This wall closes the front of a spraying drone's electronics box and carries its camera. Heights count from mid-height of the box, x from its middle. The aluminium floor's top is at -23 mm; the floor is 2 mm thick, with through slots 20.6 mm long at x = -70, 0 and 70, the middle one 2.2 mm wide and the outer ones 3 mm. The deck's underside is at +23 mm, with blind slots 2 mm deep and 2.2 mm wide above the others. The deck must lift off for service and seals on foam squeezed to 1 mm. Neighbouring walls begin at x = ±97 mm. The camera, 83 g, has M3 threads at x = ±22 mm, height 1 mm, and two 3 mm leads behind its middle. Expect spray mist, vibration and heat that moves floor and wall differently. We need 100 a year.

The wall carries only 83 g, so 2 mm phenolic laminate is enough, and it suits the 2.2 mm slots. It is routed flat in one piece, 194 mm long.

Three tabs go down through the floor and are bedded in elastic sealant. Only a 30 mm foot round the middle tab touches the floor. Towards the ends the edge stands 0.5 mm clear, in sealant, and the outer slots are wider than the wall. The floor can then grow with heat without shearing the bond.

The upper edge stops 1 mm below the deck to leave room for the foam. The upper tabs enter their blind slots by 1.8 mm and stay dry, so the deck lifts away. Tab roots have 1.55 mm radii, which the cutter leaves anyway, and the tips are rounded to lead in.

Two 3.4 mm holes take the camera's screws, and a 14 mm hole passes both leads.

CAD program (build123d, mm):

```python
"""Front wall, lying on its inner face: y is the height from mid-height of the box, and z points out of the box."""

from build123d import *

CLEAR = {3: 3.4, 4: 4.5, 5: 5.5, 6: 6.4}
LEAD_IN = 0.5
WALL_T = 2
BOX_H = 46
FLOOR_T = 2
END_WALL_L = 194
END_TABS = (-70, 0, 70)
TAB_L = 16
TAB_R = 1.55
TAB_END_R = 0.4
WALL_FOOT_L, WALL_FOOT_RAMP, FLOOR_BOND = 30, 4, 0.5  # each wall stands on a foot round its middle tab; its ends and outer tabs lie in a bed of sealant, so that they can move with the heat
DECK_SLOT_DEPTH = 2
TAB_PLAY = 0.2
SEAL_T = 1
CAMERA_Z = 1
CAMERA_SCREW_X = 22
CAMERA_HOLE_D = 14


def holes(spots, d):
    with Locations(*spots):
        Circle(d / 2, mode=Mode.SUBTRACT)


def wall_outline(length, tabs):
    """A wall with its tabs; their round ends lead in, and their round roots lie in the slots. The upper edge leaves room for a gasket, the lower for sealant."""
    low, high = -BOX_H / 2 - FLOOR_T, BOX_H / 2 + DECK_SLOT_DEPTH - TAB_PLAY
    with BuildSketch() as outline:
        with Locations((0, (FLOOR_BOND - SEAL_T) / 2)):
            Rectangle(length, BOX_H - SEAL_T - FLOOR_BOND)
        toe, ankle = (WALL_FOOT_L / 2, -BOX_H / 2), (WALL_FOOT_L / 2 + WALL_FOOT_RAMP, FLOOR_BOND - BOX_H / 2)
        Polygon(toe, ankle, (-ankle[0], ankle[1]), (-toe[0], toe[1]), align=None)
        with Locations(*((x, (low + high) / 2) for x in tabs)):
            Rectangle(TAB_L, high - low)
        corners = outline.vertices().filter_by(lambda v: any(abs(v.X - x) < TAB_L / 2 + 1 for x in tabs))
        fillet(corners.filter_by(lambda v: abs(v.Y) < BOX_H / 2 + 1), TAB_R)
        fillet(outline.vertices().group_by(Axis.Y)[0], TAB_END_R)
        fillet(outline.vertices().group_by(Axis.Y)[-1], 2 * LEAD_IN)
    return outline.sketch


with BuildPart() as wall:
    with BuildSketch():
        add(wall_outline(END_WALL_L, END_TABS))
        holes([(-CAMERA_SCREW_X, CAMERA_Z), (CAMERA_SCREW_X, CAMERA_Z)], CLEAR[3])
        holes([(0, CAMERA_Z)], CAMERA_HOLE_D)
    extrude(amount=WALL_T)

result = wall.part
```
